Inside a tourbillon cage, a small bridge carries the upper pivots of the escape wheel and the pallet fork. The cage turns all the time on very little torque, so every milligram counts.

Datum: the cage's axis, with the escape wheel along +Y. The escape wheel's axis is at (0, 5.46) and the fork's at (0, 2.76). Both pivots run in jewels 1.0 mm across and 0.4 thick. Two posts at (±3.15, 4.51) have shoulders for the bridge and 0.98 mm spigots above them. A ring, screwed down on the same posts, presses on the bridge's top.

The bridge's underside lies 0.05 mm above the pallets, and the balance wheel turns 0.55 mm above that underside. A roller of radius 0.95 turns round the cage's axis at the same level. Pivot loads are a few thousandths of a newton. Quantity: 100 a year.

With almost no load, the bridge only has to hold two jewels in the right place and weigh little. It is aluminium 7075, a third of the weight of brass, and 0.4 mm thick. That is the jewels' own thickness, so they sit flush on both faces, and 0.15 mm is left under the balance.

An arc 0.5 mm wide joins the two posts, and a strip 0.7 mm wide runs inward from the escape wheel's jewel to the fork's. Discs of radius 0.85 leave 0.35 mm of wall round each hole. The innermost disc ends 1.91 mm from the cage's axis, well clear of the roller.

All four holes are 0.99 mm. The jewels press in by 0.01 mm, while the posts' spigots slide in with 0.01 mm of play, so the bridge lifts off for service. The holes are drilled under size in one set-up, which keeps both pivots upright, and then broached to within 0.004 mm, as a drill alone can't hold these fits.

The model, in FreeCAD:

```python
"""Escape bridge."""

import FreeCAD as App
import Part
from FreeCAD import Vector
from math import cos, radians, sin


def polar(radius, angle):
    return (radius * cos(radians(angle)), radius * sin(radians(angle)))


def apart(a, b):
    module = a[0]
    return module * (a[1] + b[1]) / 2 + module * (a[2] + b[2])


# module, teeth, shift
FIXED_WHEEL = (0.12, 84, -0.3)
ESCAPE_PINION = (0.12, 7, 0.3)
TIGHT = 0.01
JEWEL_D = 1.0
JEWEL_SEAT = JEWEL_D - TIGHT  # for standard press-in jewels
ESCAPE_BRIDGE_Z = (2.2, 2.6)
CAGE_SCREWS = [polar(5.5, a) for a in (55, 125, 235, 305)]
POST_SEAT = 0.99
ESCAPE_AT = (0, apart(FIXED_WHEEL, ESCAPE_PINION))
FORK_AT = (0, ESCAPE_AT[1] - 2.7)

z0, z1 = ESCAPE_BRIDGE_Z


def at(point):
    return Vector(point[0], point[1], z0)


def cylinders(points, diameter):
    return [Part.makeCylinder(diameter / 2, z1 - z0, at(p)) for p in points]


outer = [at(polar(5.4, a)) for a in (55, 90, 125)]
inner = [at(polar(4.9, a)) for a in (125, 90, 55)]
outline = Part.Wire([
    Part.Arc(*outer).toShape(),
    Part.LineSegment(outer[-1], inner[0]).toShape(),
    Part.Arc(*inner).toShape(),
    Part.LineSegment(inner[-1], outer[0]).toShape(),
])
band = Part.Face(outline).extrude(Vector(0, 0, z1 - z0))
link = Part.makeBox(
    0.7, ESCAPE_AT[1] - FORK_AT[1], z1 - z0, Vector(-0.35, FORK_AT[1], z0)
)
discs = cylinders([*CAGE_SCREWS[:2], ESCAPE_AT, FORK_AT], 2 * 0.85)
holes = cylinders([ESCAPE_AT, FORK_AT], JEWEL_SEAT) + cylinders(
    CAGE_SCREWS[:2], POST_SEAT
)

result = band.multiFuse([link, *discs]).cut(holes).removeSplitter()
Part.show(result)
```
